- Lower half of the skin of a plush cat's tail, which lies on the floor beside the cat and is stuffed with about 15 g of loose fibre.
- Datum: floor, on the cat's middle plane; x to its left, y rearward, z up.
- Upper half: 1 mm cloth, its edge at z = 45.1 all round. The tail it belongs to is 30 mm across at the root, runs rearward, bends to the cat's right, swells to 94 mm across at (-98, 150) and closes at x = -144.
- Rump: a round hole of 30.3 mm at z = 45, in cloth at about y = 121. The root passes through it and ends at y = 112.
- The joint with the upper half must hold the fibre in and show no step.
- Children will carry the cat by its tail.
- Yearly need: 10,000.

The tail goes from 30 mm to 94 mm across round a bend, a shape that flat cloth would only reach with puckers or more seams. So this half is 1 mm plush stretched over a last of the tail's lower side and trimmed.

It doesn't stop at the seam. It runs on 10 mm, to z = 55, under the upper half, and the stitches go through both layers, which suits a tail that gets pulled. From 1 mm below the seam to 3 mm above it, the cloth sinks by its own thickness, so the upper half lies level with the rest. That lap curves back over the last, but the cloth gives enough to come off.

The bottom of the ball is slightly flattened where it rests on the floor. The root is trimmed at y = 112, which leaves about 9 mm inside the rump for sewing it in.

The part in FreeCAD (millimetres):

```python
"""Tail underside."""

import math

import FreeCAD as App
import Part
from FreeCAD import Vector

CLOTH = 1.0  # short-pile polyester plush; each panel is shaped over a last instead of being cut flat
LAP = 10
TUCK_SHORT = (-1, 3)  # between these distances past a centre seam the under panel sinks by the cloth's thickness
SEAM_DEPTH, SEAM_WIDTH = 1.4, 3.0  # a seam draws the cloth in
SQUASH = 3  # soles and seat flatten on the floor
FAR = 320  # beyond the cat
TAIL_Z, TAIL_ROOT_R, TAIL_ROOT_Y = 45, 15, 112  # its root reaches so far into the rump
TAIL = [(0, 102, 0, TAIL_ROOT_R), (0, 113, 0, TAIL_ROOT_R), (0, 124, 0, TAIL_ROOT_R), (-3, 137, 28, 16), (-13, 148, 60, 18), (-30, 153, 86, 22),
        (-51, 153, 92, 30), (-73, 151, 92, 42), (-98, 150, 90, 47), (-122, 150, 90, 39), (-137, 150, 90, 23), (-144, 150, 90, 0)]


def ring_turns(count):
    """Angles round a ring, count of them from seam to seam, closer together near the seams."""
    shares = [k / (count - 1) for k in range(count)]
    half = [math.pi * (s - 0.125 * math.sin(2 * math.pi * s) - 0.5) for s in shares]
    return half + [math.pi - t for t in half[-2:0:-1]]


def clamped_spline(points, run, start_way, end_way):
    """The cubic spline through the points at the parameters in run, with the given derivatives at its ends."""
    steps = [b - a for a, b in zip(run, run[1:])]
    chords = [(b - a) * (1 / h) for a, b, h in zip(points, points[1:], steps)]
    ways, shares = [start_way], [0.0]
    for i in range(1, len(steps)):
        h0, h1 = steps[i - 1], steps[i]
        pivot = 2 * (h0 + h1) - h1 * shares[-1]
        ways.append(((chords[i - 1] * h1 + chords[i] * h0) * 3 - ways[-1] * h1) * (1 / pivot))
        shares.append(h0 / pivot)
    ways.append(end_way)
    for i in range(len(steps) - 1, 0, -1):
        ways[i] = ways[i] - ways[i + 1] * shares[i]

    poles = []
    for i, h in enumerate(steps):
        poles += [points[i], points[i] + ways[i] * (h / 3), points[i + 1] - ways[i + 1] * (h / 3)]
    poles.append(points[-1])
    curve = Part.BSplineCurve()
    curve.buildFromPolesMultsKnots(poles, [4] + [3] * (len(steps) - 1) + [4], run, False, 3)
    return curve


def faired(rings, step, poles):
    """Rings at even steps on cubic splines through the given ones. poles: the axis of each end that closes to a point."""
    run, cap = [0.0], 1.5
    for a, b in zip(rings, rings[1:]):
        run.append(run[-1] + sum((q - p).Length for p, q in zip(a, b)) / len(a))
    first, last = cap * bool(poles[0]), run[-1] - cap * bool(poles[1])
    count = round((last - first) / step) | 1
    spots, lines = [first + (last - first) * k / count for k in range(count + 1)], []
    for line in zip(*rings):
        free = Part.BSplineCurve()
        free.interpolate(Points=list(line), Parameters=run)
        ways = [free.getD1(end)[1] for end in (run[0], run[-1])]
        ways = [way - axis * way.dot(axis) if axis else way for way, axis in zip(ways, poles)]
        curve = clamped_spline(line, run, *ways)
        lines.append([curve.value(s) for s in spots])
    return [list(ring) for ring in zip(*lines)]


def sunk(rings, depth):
    """The rings with each point moved inward, square to the surface, by depth(point)."""
    out = []
    for k, ring in enumerate(rings):
        before, after = rings[max(k - 1, 0)], rings[min(k + 1, len(rings) - 1)]
        moved = []
        for i, p in enumerate(ring):
            along = (ring[(i + 1) % len(ring)] - p).normalize() + (p - ring[i - 1]).normalize()
            inward = along.cross(after[i] - before[i]).normalize()
            moved.append(p + inward * depth(p))
        out.append(moved)
    return out


def seam(distance):
    return SEAM_DEPTH * math.exp(-abs(distance) / SEAM_WIDTH)


def seated(rings):
    def low(z):
        return z if z > SQUASH else max(z + SQUASH, 0) ** 2 / (4 * SQUASH)

    return [[Vector(p.x, p.y, low(p.z)) for p in ring] for ring in rings]


def eased(value, start, end):
    share = min(max((value - start) / (end - start), 0), 1)
    return share * share * (3 - 2 * share)


def tail_rings():
    rings = []
    for x, y, heading, radius in TAIL:
        place = App.Placement(Vector(x, y, TAIL_Z), App.Rotation(Vector(0, 0, 1), heading))
        rings.append([place.multVec(Vector(radius * math.sin(t), 0, -radius * math.cos(t))) for t in ring_turns(17)])
    return seated(sunk(faired(rings, 6, [None, Vector(1, 0, 0)]), lambda p: seam(p.z - TAIL_Z) * min(max(-p.x - TAIL_ROOT_R, 0) / 30, 0.8)))


def spline(points):
    curve = Part.BSplineCurve()
    curve.interpolate(Points=points, Parameters=[float(k) for k in range(len(points))])
    return curve.toShape()


def lofted(rings, inset):
    """One solid through the rings; with an inset, what lies that deep under its surface."""
    rings = sunk(rings, lambda p: inset)
    for end in (0, -1):
        ring = rings[end]
        middle = sum(ring, Vector()) * (1 / len(ring))
        axis = sum(((a - middle).cross(b - middle) for a, b in zip(ring, ring[1:] + ring[:1])), Vector()).normalize()
        rings[end] = [p - axis * (p - middle).dot(axis) for p in ring]
    half = len(rings[0]) // 2
    wires = [Part.Wire([spline(ring[: half + 1]), spline(ring[half:] + ring[:1])]) for ring in rings]
    return Part.makeLoft(wires, True, False, False, 8)


def centre_tuck(past):
    """How deep cloth lies that is so far past the centre seam under which it runs."""
    return CLOTH * eased(past, *TUCK_SHORT)


def tail_pattern(z):
    """The tail seen from above, with the allowance at its root."""
    root_x = -2 * TAIL_ROOT_R
    corners = [(-FAR, 0), (root_x, 0), (root_x, TAIL_ROOT_Y), (FAR, TAIL_ROOT_Y), (FAR, FAR), (-FAR, FAR), (-FAR, 0)]
    return Part.Face(Part.makePolygon([Vector(x, y, z) for x, y in corners]))


start = TAIL_Z + LAP

rings = sunk(tail_rings(), lambda p: centre_tuck(p.z - TAIL_Z))
stuffed, under = lofted(rings, 0), lofted(rings, CLOTH)
half = stuffed.common(tail_pattern(start).extrude(Vector(0, 0, -FAR)))

result = half.cut(under)
Part.show(result)
```
